In our cooler, two stacked Peltier modules, 30 x 30 mm and together 7 mm high, pump heat from a cold block at -16 °C into a heat sink at up to about 53 °C. Please design the filler round the modules. It has to centre them during assembly and keep damp air out of the gap between block and sink.

Measured from the modules' centre, on the sink's flat top:
- The block overhangs the modules by 12 mm on the left and right and by 4 mm at the rear. Its underside is 7 mm above the sink.
- Two M3 clamp screws pass down into the sink at x = ±21.
- The module leads, 1.6 mm thick, leave to the rear at x = ±10.
- An insulating hood comes down over everything. Its pocket is 57 x 39 mm with 6 mm corners, and 19 mm high. Resin seals the hood to the sink and round the leads where they pass its wall, and a gasket shuts its top.

The filler carries no load but the block's squeeze. Quantity: 250 a year.

Closed-cell foam suits a gap that is cold above and warm below: it takes up no condensate and gives way under the block. It is laser-cut from self-adhesive sheet, so it needs no tool and stays on the sink while the modules are laid in.

The sheet is 9.5 mm thick for a 7 mm gap. The block squeezes it by 26% where it overhangs, and elsewhere the foam stands up beside the block. A 7 mm sheet would only touch.

The 30 mm square opening fits the modules and locates both. At the rear a 24 mm gap lets the leads out with 1.2 mm to spare on each side, and the short ends left there still hold the modules' corners. This gap stays open under the block, so the foam alone doesn't keep damp air out: that rests on the hood's seals, and the resin round the leads must be sound. Holes of 7.5 mm clear the clamp screws and leave 2.25 mm of foam beside the modules. The outline is 0.3 mm inside the hood's pocket all round.

With foam of 0.04 W/mK, the whole 1050 mm² leaks at most 0.04 x 0.00105 x 69 / 0.007 = 0.4 W.

The model, in OpenSCAD:

```openscad
// Foam surround. Centres the modules, and fills the gap between the cold block and the warm sink; the block squeezes it by a quarter.

$fn = 96;

CLAMPS = [-21, 21];
PELTIER = 30;
FOAM = [72, 52];
FOAM_R = 6;
FOAM_POCKET = [57, 39];
SURROUND_T = 9.5;
SURROUND_GAP = 24;

module rounded_rectangle(size, r) {
    offset(r = r)
        square([size[0] - 2 * r, size[1] - 2 * r], center = true);
}

module surround() {
    linear_extrude(height = SURROUND_T)
        difference() {
            rounded_rectangle([FOAM_POCKET[0] - 0.6, FOAM_POCKET[1] - 0.6], FOAM_R);
            square(PELTIER, center = true);
            translate([-SURROUND_GAP / 2, 0])
                square([SURROUND_GAP, FOAM[1]]);
            for (x = CLAMPS)
                translate([x, 0])
                    circle(r = 3.75);
        }
}

surround();
```
